We need the foot of a small toy excavator arm that stands free on a table, on four stick-on pads 12 mm square, the front two flush with the foot's front edge.

It carries a column of two upright plates, each 2.5 mm thick and 23.5 long at the foot, with inner faces 16.6 apart. Each plate has two tabs 7 wide, 11.5 apart between centres, and takes a 2.3 × 6 screw in each tab from below. The boom's pivot lies 8.5 ahead of the column's rear corner.

At the worst, with the arm stretched and the boom raised 20°, everything above you weighs 59 g with its load, and its centre is 117 mm ahead of that pivot. The arm must not tip forward. The bucket meets the table up to 167 mm ahead of the pivot, and 50 mm of that must stay free. Keep within 150 × 120 mm. We make 20,000 a year, and there is no money for moulds.

Tipping decides this part, so weight and a forward front edge are useful. I take plywood 3 mm thick, laser-cut to 130 × 100 mm with R7 corners.

The column's rear corner stands 23.5 from the rear edge, which puts the front edge 98 mm ahead of the pivot. The load's centre is then 19 mm beyond the edge: 59 × 19 = 1,120 g mm. The base has about 38.7 cm³; at 0.45 g/cm³, the lightest sheet, that is 17.4 g, and 17.4 × 65 = 1,130 g mm holds it down. That only just balances, so tipping must be tested. In front, 69 mm of table stays free.

Four slots take the tabs. They are 7.2 long, for easy entry, but only 2.5 wide, so the plates are a push fit where the column would rock sideways. With 3 mm of base under it, each 6 mm screw still has 3 mm to bite above the top face.

The model, in OpenSCAD:

```openscad
// Base.

$fn = 96;

PLY = 2.5;
TAB_PLAY = 0.2;
CYLINDER_OUTSIDE = 10.4;
BASE_L = 130;
BASE_W = 100;
BASE_T = 3;
BASE_R = 7;
COLUMN_FROM_REAR = 23.5;
UPRIGHT_FOOT = 23.5;
FOOT_SCREW_PITCH = 11.5;
FOOT_TAB = 7;  // a tab to each screw, a push fit across; the foot bears before, between and behind them
FOOT_SLOT_W = PLY;
CRADLE_PLAY = 0.5;  // between the uprights, whose place the base fixes
CRADLE_Y = (CYLINDER_OUTSIDE + TAB_PLAY) / 2;
UPRIGHT_Y = CRADLE_Y + PLY + CRADLE_PLAY;
COLUMN_X = COLUMN_FROM_REAR - BASE_L / 2;

module rounded_rectangle(l, w, r) {
    offset(r = r)
        square([l - 2 * r, w - 2 * r], center = true);
}

module foot_slots() {
    translate([COLUMN_X + UPRIGHT_FOOT / 2, 0])
        for (x = [-1, 1] * FOOT_SCREW_PITCH / 2, y = [-1, 1] * (UPRIGHT_Y + PLY / 2))
            translate([x, y])
                square([FOOT_TAB + TAB_PLAY, FOOT_SLOT_W], center = true);
}

module base() {
    linear_extrude(height = BASE_T)
        difference() {
            rounded_rectangle(BASE_L, BASE_W, BASE_R);
            foot_slots();
        }
}

base();
```
